We need the beam that carries one guide rail under the moving bed of a large 3D printer. Two per machine, 6,000 a year.

Take the middle of its length as datum. The rail lies on top: steel, 15 mm wide and 15 mm high, 620 mm long, with ten M4 screws on its centreline at 60 mm pitch, the outer ones at ±270 mm. The rail's seat is 20 mm above a sheet deck. The deck hangs from your part by two M4 screws from below, 15 and 165 mm ahead of the middle. At ±297 mm the ends of two 20 x 20 mm cross bars butt against its inner side. Each has a central M5 thread, 10 mm above the deck.

The rail is aligned during assembly, so its fixings must not dictate exact hole positions. Worst load is 180 N at mid-span. Indoor use. The open ends get push-in caps with a round peg for a 4.2 mm hole.

Two rows of M4 fixings that must not depend on exact holes suggest slots, so this is an extruded 6063-T6 profile, 20 x 20 mm, sawn to the rail's 620 mm. One slot faces up for the rail and one down for the deck. The rail bridges the 9 mm slot mouth and rests on a 3 mm strip at each side.

The outer face is closed. At ±297 mm it has 9.2 mm counterbores, 6.5 mm deep, with 5.5 mm holes on through to the cross bars. The hollow behind that face ends 6.1 mm deep, so each screw head bears on the solid core and sits below the surface.

At mid-span the moment is 180 x 594 / 4 = 26.7 N m. A solid bar has a modulus of 1,333 mm³. Even if the slots halve it, the stress is 40 MPa, which is low for this alloy. The section's central 4.2 mm port takes the end caps.

Strength is not enough for a guide; sag counts more. The slotted section has about 7,200 mm⁴, so alone it would sag 180 x 594³ / (48 x 70,000 x 7,200) = 1.6 mm. The steel rail shares the load: together they sag about 0.2 mm if the screws keep the rail from slipping on its seat, and 0.6 mm if it slips. That is a print layer or more, so stiffness is still open. Gauge the first assembled beam with 180 N at mid-span; if it sags more than 0.2 mm, it needs a firm rest under its middle before the series is made.

CAD program (OpenSCAD, mm):

```openscad
// Rail support.

$fn = 96;

eps = 0.01;
SIDES = [-1, 1];
CLEAR_5 = 5.5;  // clearance hole for M5
CELL = 20;
PORT_D = 4.2;
LIP_T = 1.8;
SLOT_DEPTH = 6.1;
CLOSED_T = 3.1;
SLOT = [[4.5, 0], [3.1, 1.4], [3.1, LIP_T], [5.5, LIP_T], [5.5, 3.4], [2.8, SLOT_DEPTH]];  // half width, depth
SEAT_D = 9.2;  // counterbore for M5
SEAT_DEPTH = 6.5;
RAIL_L = 620;
BAR_Y = 297;

function both_sides(half) =
    concat(half, [for (i = [len(half) - 1 : -1 : 0]) [-half[i][0], half[i][1]]]);

// A slot whose mouth is at the origin and opens upward.
module slot() {
    polygon(both_sides(concat([[SLOT[0][0], eps]], [for (p = SLOT) [p[0], -p[1]]])));
}

module closed_face() {
    offset(r = 0.5) offset(delta = -0.5)
        polygon(both_sides([[5.5, CELL / 2 - CLOSED_T], [2.5, CELL / 2 - SLOT_DEPTH]]));
}

// 20 x 20 with three slots; its closed face is the sketch's +y, which on this part is the outer side, +X.
module bar_section() {
    difference() {
        offset(r = 1) square(CELL - 2, center = true);
        for (angle = [-90, 90, 180])
            rotate(angle) translate([0, CELL / 2]) slot();
        closed_face();
        circle(d = PORT_D);
    }
}

// A counterbored hole for M5 through a 20 mm profile, going up along z.
module seated() {
    translate([0, 0, -eps]) cylinder(d = SEAT_D, h = SEAT_DEPTH + eps);
    translate([0, 0, -eps]) cylinder(d = CLEAR_5, h = CELL + 1 + eps);
}

difference() {
    rotate([-90, -90, 0])
        linear_extrude(height = RAIL_L, center = true) bar_section();
    for (s = SIDES)
        translate([CELL / 2, s * BAR_Y, 0]) rotate([0, -90, 0]) seated();
}
```
